A client satellite's probe, with a head 59 mm across, slides down a sheet-metal guide cone into a latch block with a 60 mm bore. Between cone and bore there is a flat-bottomed pocket where the head would catch. Fill it so that the probe glides through.

Heights are from the pocket's floor, on the common axis. The pocket is 128 across, with an 8 mm radius round its floor. At height 38 its wall turns into the guide's 45° cone, with an 8 mm radius there too. The floor is 3 thick with a 62 hole; under it the latch block has three M5 threads on a 92 circle, at 60°, 180° and 300°. Your part also clamps the guide to the block.

Two arms may press the probe sideways with 300 N, in vacuum, where bare aluminium surfaces tend to seize. Four a year.

The probe must meet no edge that faces it. I continue the 45° slope from the guide down to a 60 mm bore, but set it 1 mm further out than the guide's own cone. A head that runs straight on clears the seam. One that is pressed sideways follows the guide's bend. A flat 0.5 mm rim on top of my slope would reach about 0.9 mm into its way, so the slope runs on to the full 127.6, at height 36.8. Its top edge, dulled by 0.1 mm before anodising, still reaches about 0.6 mm into the way, or 0.8 mm if the part sits 0.2 mm off centre in the pocket, and a sharp-edged head catches there. So the probe's leading edge must be rounded by at least 4 mm; that is still to be settled with the client. The slope ends 3 mm above the floor, so the bore has a short land, not a knife edge. On its way out the head faces the land's lower edge, which stands 1 mm inside the guide's 62 hole, or 1.2 mm with the part off centre. A 1.5 mm chamfer takes that edge out of the head's way and leaves 1.5 mm of land.

The outside is 127.6, an easy fit in the 128 pocket, and an 8 mm chamfer underneath clears the pocket's radius. Total height is 36.8.

Three counterbored holes take the M5 heads, seated at 8 mm. A head's top is then at 13, while the slope's lowest edge at the counterbore is at 14.2, so the probe can't touch a screw.

It is turned from 6061-T6 bar, the counterbores are milled, and hard anodising gives a surface that doesn't seize on the probe. It weighs about 0.55 kg.

The model, in CadQuery:

```python
"""Guide throat. It lies in the guide's pocket, a little behind the guide's cone, and keeps the probe off the screws. z = 0 is the pocket's floor."""

import cadquery as cq

CLEARANCE = {3: 3.4, 4: 4.5, 5: 5.5, 6: 6.6, 8: 9, 10: 11}
COUNTERBORE = {3: 6.2, 4: 7.8, 5: 9.5, 6: 11.2}
GUIDE_FLOOR_D = 128
GUIDE_BEND = 8
THROAT_PLAY, THROAT_LAND, THROAT_GRIP = 0.4, 3, 8  # the insert that carries the guide's 45 degree cone on to the bore
THROAT_EXIT = 1.5  # chamfer under the land, for the head's way out
PROBE_D = 60
BLOCK_PCD = 92

outer = GUIDE_FLOOR_D - THROAT_PLAY
top = THROAT_LAND + (outer - PROBE_D) / 2  # the slope runs out to the full diameter, without a rim

throat = (
    cq.Workplane("XZ")
    .polyline([
        (PROBE_D / 2 + THROAT_EXIT, 0),
        (outer / 2 - GUIDE_BEND, 0),
        (outer / 2, GUIDE_BEND),
        (outer / 2, top),
        (PROBE_D / 2, THROAT_LAND),
        (PROBE_D / 2, THROAT_EXIT),
    ])
    .close()
    .revolve(360, (0, 0, 0), (0, 1, 0))
    .copyWorkplane(cq.Workplane("XY", origin=(0, 0, top)))
    .polarArray(BLOCK_PCD / 2, 60, 360, 3)
    .cboreHole(CLEARANCE[5], COUNTERBORE[5], top - THROAT_GRIP)
)

result = throat
```
